The outer shell of a rack console's folding screen holds the display and closes the lid's back. Datum: closed lid's front edge, centre line, lower edge of the console's rack ears. The panel is 430.4 x 254.6 mm, lies at heights 29.9 to 40.9, and has M3 threads in its sides, 86 and 216 back at height 35.4. Stiffening beams end 215.7 out, with M3 threads 283 and 294 back at the same height, and one in each top, 163 out and 292.5 back. Hinge leaves sit within 100.5 of centre and reach 324 back, with an M3 thread in each top, 59 out and 320.5 back. A fixed deck starts at 332 behind them, up to 105 out, and at 305 elsewhere. The bezel closes the lid at heights 27.9 to 28.9 and runs on forward under the handle and its end caps, with a hole for an M3 screw on each side, 169 out and 7 ahead of the front edge. Through the front edge pass a sliding bar, 115 out to each side and up to height 31.5, and cranks between 106 and 141 out, up to 33.4. A 6 mm lock pin leaves each side 9 back at height 35.4. Rails stand 218 out; the ceiling is 43.7. Each beam brings 9 N m. 3,000 a year.

With 218 mm to the rail and a panel 215.2 mm to its edge, the side walls can only be thin sheet. The cover is 1 mm DC01, punched, folded and powder coated, 433.4 mm wide outside. That leaves 1.3 mm to each rail and 0.5 mm beside the panel for washers.

The panel hangs on flush screws through the side walls, so the skin stays 1 mm off its back. Two more screws in each wall take the beam's torque into the wall's plane, where the sheet is stiff.

The rear edge is at 300 mm, with a tongue 202 mm wide to 327 that covers the hinge leaves. The front wall is cut away for bar and cranks, and the side walls are notched for the pins. Two tabs fold forward from the front wall and carry clinched nuts, which tie cover and bezel together against a side knock.

CAD program (FreeCAD, mm):

```python
"""Lid cover."""

import math

import FreeCAD as App
import Part
from FreeCAD import Vector

HEIGHT = 42.9
SHEET = 1
BEND = 2 * SHEET  # from a wall's outside to where the flat begins
STANDOFF_D = 4.2
SINKS = {3: (3.4, 4.8), 4: (4.5, 6.4), "rivet": (3.1, 4.5)}  # thread: clearance hole, flat head
SPACER_H = 3  # under the cranks
LID_X, LID_BACK, LID_Z, TONGUE = 216.7, 300, 27.9, (101, 327)
BED = LID_Z + SHEET  # inner face of the bezel, which carries latch, scaler and hinges
BEAM_POST = (163, 292.5)
LEAF_POST = (59, 320.5)
LID_TAB, LID_TAB_W = (169, -7), 18
PANEL_Y = 151
PANEL_SCREWS = (PANEL_Y - 65, PANEL_Y + 65)
AXIS_Z = (LID_Z + HEIGHT) / 2
BEAM_Y = 288.5
BEAM_END_SCREWS = (BEAM_Y - 5.5, BEAM_Y + 5.5)
STROKE = 6
PIN_D = 6
PIN_Y = 9
PIN_Z = AXIS_Z
CRANK_X = 131
BAR_ARM = 20
PIN_ARM = 16
CRANK_T = 1.5
CRANK_Z = BED + SPACER_H
CRANK_Y = PIN_Y - PIN_ARM
BAR_PEG = (CRANK_X - BAR_ARM, CRANK_Y + STROKE / 2)
BAR_Z = BED + 0.1
BAR_T = 2.5
BAR_CLEAR = BAR_Z + BAR_T + 0.5  # underside of what the bar runs beneath
SIDES = (-1, 1)


def both(points):
    return [(s * x, y) for s in SIDES for x, y in points]


def block(xs, ys, zs):
    size = [abs(b - a) for a, b in (xs, ys, zs)]
    return Part.makeBox(*size, Vector(min(xs), min(ys), min(zs)))


def round_top(box, radius):
    """Fillet the top edges that run along y."""
    middle = box.BoundBox.Center.z
    edges = [e for e in box.Edges if e.BoundBox.ZMin > middle and e.BoundBox.YLength > SHEET]
    return box.makeFillet(radius, edges)


def folded(span, corner, y_end, z_end):
    """Sheet along x, bent at right angles; its flanges run from the outer corner (y, z) to y_end and to z_end."""
    y, z = corner
    v = 1 if y_end > y else -1
    w = 1 if z_end > z else -1
    length, height = abs(y_end - y), abs(z_end - z)

    def at(dy, dz):
        return Vector(span[0], y + v * dy, z + w * dz)

    outer = BEND - BEND * math.sqrt(0.5)
    inner = BEND - SHEET * math.sqrt(0.5)
    edges = [
        Part.LineSegment(at(length, 0), at(BEND, 0)),
        Part.Arc(at(BEND, 0), at(outer, outer), at(0, BEND)),
        Part.LineSegment(at(0, BEND), at(0, height)),
        Part.LineSegment(at(0, height), at(SHEET, height)),
        Part.LineSegment(at(SHEET, height), at(SHEET, BEND)),
        Part.Arc(at(SHEET, BEND), at(inner, inner), at(BEND, SHEET)),
        Part.LineSegment(at(BEND, SHEET), at(length, SHEET)),
        Part.LineSegment(at(length, SHEET), at(length, 0)),
    ]
    profile = Part.Face(Part.Wire([e.toShape() for e in edges]))
    return profile.extrude(Vector(span[1] - span[0], 0, 0))


def countersink(point, direction):
    """Clearance hole through the sheet, with a 90 degree seat for the flat head."""
    hole_d, head_d = SINKS[3]
    hole = Part.makeCylinder(hole_d / 2, SHEET, point, direction)
    return hole.fuse(Part.makeCone(head_d / 2, 0, head_d / 2, point, direction))


x, back = LID_X - BEND, LID_BACK - BEND

# top and side walls
inside = round_top(
    block((SHEET - LID_X, LID_X - SHEET), (BEND, back), (LID_Z, HEIGHT - SHEET)), SHEET
)
cover = round_top(block((-LID_X, LID_X), (BEND, back), (LID_Z, HEIGHT)), BEND).cut(inside)

cover = cover.fuse(folded((-x, x), (0, HEIGHT), back, BED))  # the bezel bears on it as the lid is lifted
cover = cover.cut(block((-CRANK_X, CRANK_X), (0, SHEET), (BED, BAR_CLEAR)))  # for the release bar

for span, y in (
    ((-x, -TONGUE[0] - BEND), LID_BACK),
    ((-TONGUE[0], TONGUE[0]), TONGUE[1]),
    ((TONGUE[0] + BEND, x), LID_BACK),
):
    cover = cover.fuse(folded(span, (y, HEIGHT), BEND, LID_Z))

for s in SIDES:
    cover = cover.cut(
        block((s * (BAR_PEG[0] - 5), s * (CRANK_X + 10)), (0, SHEET), (LID_Z, CRANK_Z + CRANK_T + 1))
    ).cut(
        block(
            (s * LID_X, s * x),
            (PIN_Y - PIN_D / 2 - 0.4, PIN_Y + PIN_D / 2 + 0.4),
            (LID_Z, PIN_Z + PIN_D / 2 + 0.3),
        )
    )

for u, y in both([LID_TAB]):  # screwed to the bezel under the caps, so that the cover takes a side knock on the handle
    cover = cover.cut(
        block([u + s * (LID_TAB_W / 2 + 2) for s in SIDES], (0, SHEET), (BED, BED + 2 * BEND))
    ).fuse(
        folded([u + s * LID_TAB_W / 2 for s in SIDES], (SHEET, BED), y - 5, HEIGHT - BEND)
    )
cover = cover.removeSplitter()

side_screws = PANEL_SCREWS + BEAM_END_SCREWS
for u, y in both([LID_TAB]):
    cover = cover.cut(Part.makeCylinder(STANDOFF_D / 2, SHEET, Vector(u, y, BED)))
for u, y in both([BEAM_POST, LEAF_POST]):
    cover = cover.cut(countersink(Vector(u, y, HEIGHT), Vector(0, 0, -1)))
for s in SIDES:
    for y in side_screws:
        cover = cover.cut(countersink(Vector(s * LID_X, y, AXIS_Z), Vector(-s, 0, 0)))

result = cover
Part.show(result)
```
